A small quadcopter lands on the undersides of its four motor pods, and each needs a foot. Heights in mm are from the pod's underside.

- The pod is 12.8 in outer diameter there. Its bore is 10.6, narrowing slightly upward, and is free up to a ledge at 5.2.
- A slot 1 mm wide runs up one side of the pod's wall. Motor leads cross it, with their lowest point at 4.4. They must not slip down.
- Cooling air comes down the bore and must get out through the foot.
- The pod must stand at least 8 above the floor, so that sensors under the body can see.
- One foot may take a whole landing of 119 g, on hard floors and desks.
- Feet get lost and torn in hire use. A technician should swap one by hand.
- 12,000 a year.

A hard landing on one corner asks for a soft material, and a foot that is swapped by hand asks for a push fit. Injection-moulded TPE gives both in one piece, without glue.

The spigot is 3.2 mm high with a ring of 11.1 mm diameter, about half a millimetre larger than the bore, so it squeezes in and grips. A shoulder as wide as the pod carries the landing load past the spigot. Below it the foot is 9.2 mm high and ends in a blunt, rounded cone.

It is hollow, with a 9.2 mm bore at the top and a 3 mm vent through the sole, so air passes straight through. A narrow key stands in the pod's slot up to 4.0 mm, just under the leads. It closes the slot and sets the foot's angle. The mould parts at the shoulder, and one core forms the spigot, key and hollow.

The model, in build123d:

```python
"""Foot. z = 0 is the sole, on the floor; the pod's underside is at z = 9.2, and the key stands toward +x."""

from functools import cache
from math import radians, tan
from build123d import *

DRAFT = 0.6  # upright walls lean so that they leave the mould
LEAN = tan(radians(DRAFT))
ARM_Z = 14.6
GROOVE_W = 1
POD_D = 13
POD_Z = 9.2
POD_LEAN = tan(radians(0.9))
FOOT_TIP, FOOT_CONE = 4.6, 3.6
SPIGOT_D, SPIGOT_RING, SPIGOT_H, FOOT_BORE, FOOT_VENT, FOOT_KEY_TOP = 10.8, 11.1, 3.2, 9.2, 3, 13.2


def level(z):
    return Plane.XY.offset(z)


@cache
def make_foot():
    with BuildPart() as foot:
        with BuildSketch(Plane.XZ) as profile:
            r, top, bore = POD_D / 2 - POD_LEAN * (ARM_Z - POD_Z), POD_Z + SPIGOT_H, FOOT_BORE / 2
            Polygon((FOOT_VENT / 2, 0), (FOOT_TIP / 2, 0), (r - LEAN * (POD_Z - FOOT_CONE), FOOT_CONE), (r, POD_Z), (SPIGOT_D / 2, POD_Z), (SPIGOT_D / 2, top - 1.5),
                    (SPIGOT_RING / 2, top - 1.1), (SPIGOT_D / 2 - 0.3, top), (bore, top), (bore - 0.1, FOOT_CONE + 0.1), (FOOT_VENT / 2, 1.3), align=None)
            fillet([v for v in profile.vertices() if v.X > FOOT_TIP / 2 - 0.1 and v.Y < FOOT_CONE + 0.05], 1.8)
        revolve(axis=Axis.Z)
        # a key that shuts the pod's slot under the leads
        with BuildSketch(level(POD_Z)):
            with Locations((bore + 0.2, 0)):
                Rectangle(r - bore - 0.3, GROOVE_W, align=(Align.MIN, Align.CENTER))
        extrude(amount=FOOT_KEY_TOP - POD_Z, taper=DRAFT)
    return foot.part


result = make_foot()
```
